The paddles of our rowing robot should push on the pull and give way on the return. For that, the lower part of the port blade is a separate frame, hinged by a rubber skin 0.1 thick that covers the blade's back.

Take x along the oar from the mouth of the paddle's socket, and y up across the blade. The hinge line runs through (24, -8.5) and (58, -2.8). The skin's lower edge runs from (7, -3.3) to (43.4, -19.6) and on towards (64, 0), with corners of 9.5 radius. The fixed blade is 2.6 thick and ends square at the hinge line, with its last 1.25 relieved by 0.5 at the back to leave the skin free.

On the pull, water presses the back, and the flap must stay in line with the blade. On the return it should fold back about 45° under a few thousandths of a newton. It's always wet. Two a year.

Such a small force can fold only something very light, so the skin does the pushing and the flap merely frames it. I keep a V-shaped rim about 2.2 wide along the skin's lower edge and leave the middle open. The flap with its pane is about 3 cm², yet the rim weighs only some 0.3 g.

The rim's two ends meet the fixed blade at the hinge line. Because the skin is at the back, pressure from behind closes that joint, and the ends butt like a stop. Pressure from in front opens it. The flap is 2.6 thick, like the blade, so the ends meet face to face.

At the back, 1.25 beside the line is relieved by 0.5. With the blade's own relief that leaves a band of 2.5 of skin unbonded, wide enough to bend easily. Rigid resin prints these thin ribs, ribs uppermost, with a flat back for the glue. The front edges are rounded by 0.6.

The model, in build123d:

```python
"""Port flap."""

from build123d import *

MOUTH = 60  # longer than the blade, so that the cuts along the hinge run right across it
SOCKET_L = 5
BLADE = [(5, 2.4), (43.4, 19.6), (64, 0)]
MIDDLE_PANE = [(5, 0), (19.4, 6.5), (58, 0)]
SIDE_PANE = [(24, 8.5), (43, 17), (58, 2.8)]
BLADE_R = 9.5
BLADE_T = 2.6
HINGE_FREE, HINGE_RELIEF = 2.5, 0.5  # a groove in the ribs' backs leaves this band of skin unbonded, so that the water can fold it
HINGE_SEAM = 0.6


def rounded_polygon(points, radii):
    with BuildSketch() as shape:
        Polygon(*points, align=None)
        for point, radius in zip(points, radii):
            if radius:
                fillet(shape.vertices().sort_by_distance((*point, 0))[0], radius)
    return shape.sketch


def flipped(points):
    return [(x, -y) for x, y in points]


def blade_outline():
    return rounded_polygon(flipped(BLADE) + BLADE[1::-1], (0, BLADE_R, BLADE_R, BLADE_R, 0))


def flap_hinge():
    """Along the inner edge of the lower pane: x towards the blade's tip, the flap at -y."""
    start, end = Vector(flipped(SIDE_PANE)[0]), Vector(flipped(SIDE_PANE)[2])
    return Plane(start, x_dir=end - start, z_dir=(0, 0, 1))


def ribbed_blade():
    """The rigid layer of a paddle, on the skin at z = 0, before the flap is cut free."""
    with BuildPart() as blade:
        with BuildSketch():
            add(blade_outline())
            add(rounded_polygon(flipped(MIDDLE_PANE) + MIDDLE_PANE[1:2], (1.8, 5, 1.1, 5)), mode=Mode.SUBTRACT)
            add(rounded_polygon(SIDE_PANE[::-1], (1, 7.3, 1)), mode=Mode.SUBTRACT)
            add(rounded_polygon(flipped(SIDE_PANE), (1, 7.3, 1)), mode=Mode.SUBTRACT)
        extrude(amount=BLADE_T)
        fillet(blade.edges().group_by(Axis.Z)[-1].filter_by(lambda edge: edge.center().X > SOCKET_L + 0.1), 0.6)
        with BuildSketch(Plane(flap_hinge().origin, x_dir=flap_hinge().y_dir, z_dir=flap_hinge().x_dir)):  # the flap's joint: a relief behind, a seam in front, and the stop between them
            Rectangle(HINGE_FREE, 2 * HINGE_RELIEF)
            with Locations((0, BLADE_T)):
                RegularPolygon(HINGE_SEAM / 2, 4)
        extrude(amount=MOUTH, both=True, mode=Mode.SUBTRACT)
    return blade.part


with BuildPart() as flap:
    add(ribbed_blade())
    with Locations(flap_hinge()):
        Box(MOUTH * 2, MOUTH, 10, align=(Align.CENTER, Align.MIN, Align.CENTER), mode=Mode.SUBTRACT)

result = flap.part
```
